Shaft for the rotor of a miniature brushless motor: 12 mN m at stall, about 42,000 rpm. All heights in mm from the underside of the lower bearing.

- Lower bearing: 2 x 5 x 1.5, at 0 to 1.5. It is already in its seat when the rotor is dropped in.
- Upper bearing: same size, at 8.1 to 9.6, fitted to the shaft first.
- Ring magnet: bore 3, outside 10, length 6, bonded on. It must cover the stator's iron, which reaches from 2.35 to 7.6.
- Motor pinion: bore 1.5, length 1.75, driving a wheel that lies at 10.3 to 11.2. It may not slip.
- The pinion's housing closes at 11.8.
- 3,000 a year.

From the bottom up, each diameter serves one neighbour. The lower journal is 1.99 mm, so it slides into the waiting bearing. The magnet's seat is 2.96 mm, which leaves room for glue in the 3 mm bore. A collar 3.8 mm across and 0.2 mm thick stops the magnet at 7.7, so its 6 mm cover the iron at both ends.

The upper journal is a full 2 mm for a push fit, with its shoulder at 8.1. The last 1.75 mm is knurled to 1.52 mm and grips the pinion's 1.5 mm bore. Torque is no trouble: 12 mN m on 1.5 mm is 18 MPa in shear.

I turn it from 303 stainless, which cuts freely and resists rust. The magnet's end comes first from the bar. The pinion's end is turned in a collet that holds the magnet's seat, so both ends run true to it. Overall length is 11.5 mm.

The model, in CadQuery:

```python
"""Rotor shaft."""

import cadquery as cq

SEAM_BREAK = 0.2
MOTOR_BEARING = (2, 5, 1.5)
RING_SLIDE = 0.01  # off each journal that slides into a ring which is already pressed in
BOND = 0.04
MAGNET_BORE_D = 3
MAGNET_L = 6
ROTOR_L = 11.5
MAGNET_Z, COLLAR_D, COLLAR_T, ROTOR_SHOULDER = 1.7, 3.8, 0.2, 8.1
MOTOR_PINION_L = 1.75
PINION_SEAT_D = 1.52

shaft = (
    cq.Workplane("XY")
    .circle((MOTOR_BEARING[0] - RING_SLIDE) / 2)
    .extrude(MOTOR_BEARING[2])
    .faces(">Z")
    .workplane()
    .circle((MAGNET_BORE_D - BOND) / 2)
    .extrude(ROTOR_SHOULDER - MOTOR_BEARING[2])
    .faces(">Z")
    .workplane()
    .circle(MOTOR_BEARING[0] / 2)
    .extrude(ROTOR_L - MOTOR_PINION_L - ROTOR_SHOULDER)
    .faces(">Z")
    .workplane()
    .circle(PINION_SEAT_D / 2)
    .extrude(MOTOR_PINION_L)
    .faces("<Z or >Z")
    .edges()
    .chamfer(SEAM_BREAK)
)
collar = (
    cq.Workplane("XY", origin=(0, 0, MAGNET_Z + MAGNET_L))
    .circle(COLLAR_D / 2)
    .extrude(COLLAR_T)
)

result = shaft.union(collar)
```
